- Upper link of a desktop robot's leg, from a driven hip to a free knee 60 mm away. Datum: hip axis and the link's inner plane, heights outward.
- Hip: it seats on a metal ring, 27 mm outside and 20 mm bore. Inside the ring, a hub's face lies at -2, with four M2 threads on a 14 mm circle (one toward the knee) and two holes 3.2 x 3 deep on the same circle at 45 and 225 degrees.
- Knee: a 4 mm pin turns in a bronze bush, 6 mm barrel, 4 long in all, flange 8 x 1 with its inner face at 1. An 8 x 19 x 4 needle thrust bearing fills 4 to 8, where the next link begins.
- Loads: 0.46 N m from the hip drive; 1.4 N m of sideways bending at the hip, 1.0 at the knee.
- Ties 2.5 mm wide hold a harness to one edge.
- 1,600 a year, some in other lengths.

Other lengths in small lots rule out a tool for each, so I sinter the link in PA12, lying flat. Printed faces stray by 0.15 mm, so fits get 0.2 a side.

The plate is 6.5 mm thick, 28 across the hip and 21 across the knee. A 19.6 mm spigot centres it in the ring. Two 2.8 mm pegs clock it on the hub: 0.46 N m over 14 mm is 33 N each, about 5 MPa in shear. Four sunk M2 screws hold it.

Four windows save mass and give the ties a 2.6 mm rail to grip.

At the knee, a 19.4 mm pocket takes the thrust bearing and leaves a 4 mm floor, 12.6 wide beside the bush's recess. That is the weakest section: 1.0 N m makes 30 MPa. The bush's bore is printed at 6.4 mm, and the bush is glued in on a jig, so its alignment doesn't depend on the print.

CAD program (CadQuery, mm):

```python
"""Thigh."""

import math
import cadquery as cq

THIGH = 60
EDGE_R = 1
PLAY = 0.2                                     # a side between printed faces, which stray by 0.15
BOND = 2 * PLAY                                # on the diameter, round a bush or pin that is glued into a printed bore
M2_CLEAR = 2.4
LEAD_IN = 0.3
HIP_BEARING = (20, 27, 4)
HIP_HUB_TOP = 18
HUB_PCD = 14
PEG_HOLE = (3.2, 3)
PEG_L = 2.3
HIP_GAP = 0.3
THIGH_Z, THIGH_T, HUB_D, KNEE_D, HUB_HOLE, HUB_SINK = 20, 6.5, 28, 21, 8, (4.3, 2)
THIGH_WINDOWS = [[(19.5, 2), (33, 2), (25.5, 9.9), (19.5, 10.3)], [(37, 2), (48, 2), (48, 8.6), (29.5, 9.7)]]
KNEE_GAP = 1.5
SHANK_Z = THIGH_T + KNEE_GAP
THRUST = (8, 19, 4)                            # AXK0819 between two AS0819 washers
THRUST_Z = SHANK_Z - THRUST[2]
KNEE_BUSH, BUSH_FLANGE = (4.03, 6, 4), (8, 1)
KNEE_RECESS = 2


def spigot(d, root, tip):
    """A pin along z with a lead-in at its tip."""
    return (
        cq.Workplane(origin=(0, 0, root))
        .circle(d / 2)
        .extrude(tip - root)
        .faces("<Z").edges().chamfer(LEAD_IN)
    )


def ring_of(pcd, count):
    angles = [2 * math.pi / count * k for k in range(count)]
    return [(pcd / 2 * math.cos(a), pcd / 2 * math.sin(a)) for a in angles]


HUB_SCREWS, HUB_PEGS = ring_of(HUB_PCD, 4), ring_of(HUB_PCD, 8)[1::4]

lean = math.asin((HUB_D - KNEE_D) / 2 / THIGH)
hub_x, hub_y = HUB_D / 2 * math.sin(lean), HUB_D / 2 * math.cos(lean)
knee_x, knee_y = THIGH + KNEE_D / 2 * math.sin(lean), KNEE_D / 2 * math.cos(lean)
spigot_end = HIP_HUB_TOP + HIP_GAP - THIGH_Z

thigh = (
    cq.Workplane("XY")
    .moveTo(hub_x, hub_y)
    .lineTo(knee_x, knee_y)
    .threePointArc((THIGH + KNEE_D / 2, 0), (knee_x, -knee_y))
    .lineTo(hub_x, -hub_y)
    .threePointArc((-HUB_D / 2, 0), (hub_x, hub_y))
    .close()
    .extrude(THIGH_T)
    .faces("<Z").edges().fillet(EDGE_R)
    .faces(">Z").edges().fillet(EDGE_R / 2)
)

for window in THIGH_WINDOWS:
    opening = cq.Workplane("XY").polyline(window).close().extrude(THIGH_T).edges("|Z").fillet(0.7)
    thigh = thigh.cut(opening).cut(opening.mirror("XZ"))

# a spigot that enters the hip ring, and two pegs that clock the thigh on the hub
thigh = thigh.union(spigot(HIP_BEARING[0] - 2 * PLAY, 0, spigot_end))
peg = spigot(PEG_HOLE[0] - 2 * PLAY, spigot_end, spigot_end - PEG_L)
for x, y in HUB_PEGS:
    thigh = thigh.union(peg.translate((x, y, 0)))

thigh = (
    thigh.faces(">Z").workplane(origin=(0, 0, THIGH_T))
    .pushPoints([(0, 0)]).hole(HUB_HOLE)
    .pushPoints(HUB_SCREWS).cboreHole(M2_CLEAR, *HUB_SINK)
    # the knee: a pocket for the thrust bearing, and the bush's bore and recess
    .pushPoints([(THIGH, 0)]).cboreHole(KNEE_BUSH[1] + BOND, THRUST[1] + 2 * PLAY, THIGH_T - THRUST_Z)
    .cut(cq.Workplane(origin=(THIGH, 0, 0)).circle((BUSH_FLANGE[0] + BOND) / 2).extrude(KNEE_RECESS))
)

result = thigh
```
